The magnet coil of a 12 V horn is wound on this part, which sits in a round steel well with a fixed pole through it. Heights are from the well's floor toward the diaphragm.

- Winding: 210 turns of wire, 0.38 mm over the enamel.
- The well is 28 mm across inside. Its floor is flat between 20.6 and 25 mm diameter and recessed inside that.
- The pole has a knurled neck of 9.6 mm, then a collar of 11.5 mm whose shoulder lies 1.92 mm from the floor.
- A 10 mm armature moves in line with the pole, 0.45 mm each way, and must not touch.
- Height available: 9.5 mm.
- Both wire ends leave on the diaphragm side, about 5 mm off the axis.
- The part must neither turn nor rattle at 450 blows a second, with the coil warm.
- 500,000 a year.

The coil warms and the horn hammers, so I use glass-filled PA6, moulded with two slides that form the winding space.

The barrel is 14 mm outside with a 1 mm wall. Between the flanges there is about 7.2 mm, enough for 18 turns side by side (6.84 mm). Twelve layers reach 23.1 mm, just inside the 24 mm flanges. The whole part is 9.2 mm high.

Two squeezes hold it. The neck bore is 9.52 mm on the 9.6 mm knurl, which stops it turning. The seat is 2.0 mm thick in a 1.92 mm gap, so the pole's collar springs the upper flange against the well's floor and takes out any rattle.

The main bore is 12 mm, opening to 12.24 mm with draft, and leaves the armature 1 mm all round. Two 1.2 mm slots in the lower flange, 5 mm off the axis, let the wire ends out without crossing the winding.

CAD program (FreeCAD, mm):

```python
"""Bobbin; z = 0 is its diaphragm end, and z rises toward the well's floor, against the brief's heights."""

from math import sqrt
import FreeCAD as App
import Part
from FreeCAD import Vector

POLE_NECK_D = 9.6
BOBBIN_D, BOBBIN_H, BOBBIN_BORE, BOBBIN_WALL, BOBBIN_SEAT = 24, 9.2, 12, 1, 2
BOBBIN_GRIP = 0.08
BOBBIN_DRAFT, LEAD_SLOT_W, LEAD_Y = 0.12, 1.2, -5
COIL_BORE = BOBBIN_BORE + 2 * BOBBIN_WALL

# Drawn before the riveted pole springs its flange against the housing
bore, barrel, out, neck = BOBBIN_BORE / 2, COIL_BORE / 2, BOBBIN_D / 2, (POLE_NECK_D - BOBBIN_GRIP) / 2
seat, draft = BOBBIN_H - BOBBIN_SEAT, BOBBIN_DRAFT

# Half section to revolve: (r, z)
section = Part.Face(Part.makePolygon([Vector(r, 0, z) for r, z in [
    (bore + draft, 0), (out, 0), (out, BOBBIN_WALL - draft), (barrel, BOBBIN_WALL + draft),
    (barrel, BOBBIN_H - BOBBIN_WALL - draft), (out, BOBBIN_H - BOBBIN_WALL + draft), (out, BOBBIN_H),
    (neck, BOBBIN_H), (neck, seat), (bore, seat), (bore + draft, 0),
]]))
bobbin = section.revolve(Vector(0, 0, 0), Vector(0, 0, 1), 360)

# rounded at both ends of the barrel and at the seat
rounded = [
    e for e in bobbin.Edges
    if e.isClosed()
    and bore - 0.1 < e.Vertexes[0].X < barrel + 0.1
    and BOBBIN_WALL < e.Vertexes[0].Z < BOBBIN_H - BOBBIN_WALL
]
bobbin = bobbin.makeFillet(0.25, rounded)

# a slot for each lead
inner_w = 2 * sqrt(barrel**2 - LEAD_Y**2)
slots = (
    Part.makeBox(BOBBIN_D, LEAD_SLOT_W, 1.5 * BOBBIN_WALL, Vector(-out, LEAD_Y - LEAD_SLOT_W / 2, 0))
    .cut(Part.makeBox(inner_w, BOBBIN_D, 2 * BOBBIN_WALL, Vector(-inner_w / 2, -out, 0)))
    .cut(Part.makeCylinder(barrel - 0.1, 2 * BOBBIN_WALL))
)

result = bobbin.cut(slots)
Part.show(result)
```
